This part carries the control electronics over a battery in a sealed hull. The datum is the battery's centre, x along the hull.

- It rests on two drawer lips, 175 to 197 mm either side of the centre, with 5.5 mm holes at (±150, ±187).
- The battery's top is 4 mm below the lips. A plug 26 mm across rises at (−160, 0), and lifting bosses 22 mm across at (0, ±160).
- Boxed units weigh 5.3 kg together and give off 80 W into fan-blown air. Their feet take M5 screws at:
  - (−182, −90), (−8, −90)
  - (−132, 145), (−38, 145)
  - (66, 92), (190, 92)
  - (−80, 70), (50, 70)
  - (−187, 66), (−97, 66)
  - (−125, 1), (5, 1)
  - (66, −8), (190, −8)
  - (66, −84), (190, −84)
- A circuit board takes M3 screws at (95 ± 65, −148 ± 30).
- Ten are needed a year.

Everything stands on one level, so the tray is a flat plate of 6061-T6, with its outline and three large holes laser-cut. The threads are drilled 4.2 and 2.5 mm and then tapped, as a laser cuts no clean 2.5 mm hole in 6 mm plate. It measures 400 × 394 mm, out to the edges of both lips.

Strength does not set the thickness. At three times their weight, the units bend the 350 mm span with about 7 N·m, or 3 MPa. Threads do: 6 mm gives an M5 screw 7.5 turns in the plate itself, where 3 mm would give fewer than four. Nuts would have to be held in the 4 mm gap above the battery, so every fixing is a thread: twenty M5, four of them for the lips, and four M3.

The plate also spreads heat. The units cover nearly half of its top, and the fans do not reach the 4 mm gap under it, so about 0.08 m² is left to cool it. At 25 W/m²K that would stand 40 K above the air if it had to shed all 80 W. The units' own sides and tops add 0.15 m², which brings the mean down to about 14 K.

A 32 mm hole passes the battery's plug with 3 mm all round, and two 24 mm holes pass the lifting bosses with 1 mm.

The model, in OpenSCAD:

```openscad
// Control tray. x and y start at the battery's centre, and z at the tray's top face, pointing up.

$fn = 96;

DRAWER_L = 400;
PACK_EYE_Y = 160;
PACK_BOSS_D = 22;
DRAWER_LIP = 197;
PACK_SOCKET_X = -160;
TRAY_T = 6;
BOARD_SIZE = [140, 70];
BOARD_AT = [95, -148];
// length, x, y
CONTROL_BOXES = [
    [160, -95, -90],  // Computer
    [80, -85, 145],   // Radio
    [110, 128, 92],   // Contactor box
    [116, -15, 70],   // Main converter
    [76, -142, 66],   // Logic converter
    [116, -60, 1]     // Drive converter
];
HARNESS_SOCKET_L = 110;
HARNESS_SOCKET_AT = [[128, -8], [128, -84]];

SIDES = [-1, 1];

module corners(x, y) {
    for (i = SIDES, j = SIDES)
        translate([i * x, j * y])
            children();
}

module box_holes(length, x = 0, y = 0) {
    for (s = SIDES)
        translate([x + s * (length / 2 + 7), y])
            circle(d = 5);
}

module control_taps() {
    for (b = CONTROL_BOXES)
        box_holes(b[0], b[1], b[2]);
    for (at = HARNESS_SOCKET_AT)
        box_holes(HARNESS_SOCKET_L, at[0], at[1]);
    translate(BOARD_AT)
        corners(BOARD_SIZE[0] / 2 - 5, BOARD_SIZE[1] / 2 - 5)
            circle(d = 3);
}

module plate() {
    translate([0, 0, -TRAY_T])
        linear_extrude(height = TRAY_T)
            difference() {
                offset(r = 8)
                    square([DRAWER_L - 2 * 8, 2 * DRAWER_LIP - 2 * 8], center = true);
                translate([PACK_SOCKET_X, 0])
                    circle(r = 16);
                for (s = SIDES)
                    translate([0, s * PACK_EYE_Y])
                        circle(r = PACK_BOSS_D / 2 + 1);
                corners(DRAWER_L / 2 - 50, DRAWER_LIP - 10)
                    circle(d = 5);
                control_taps();
            }
}

plate();
```
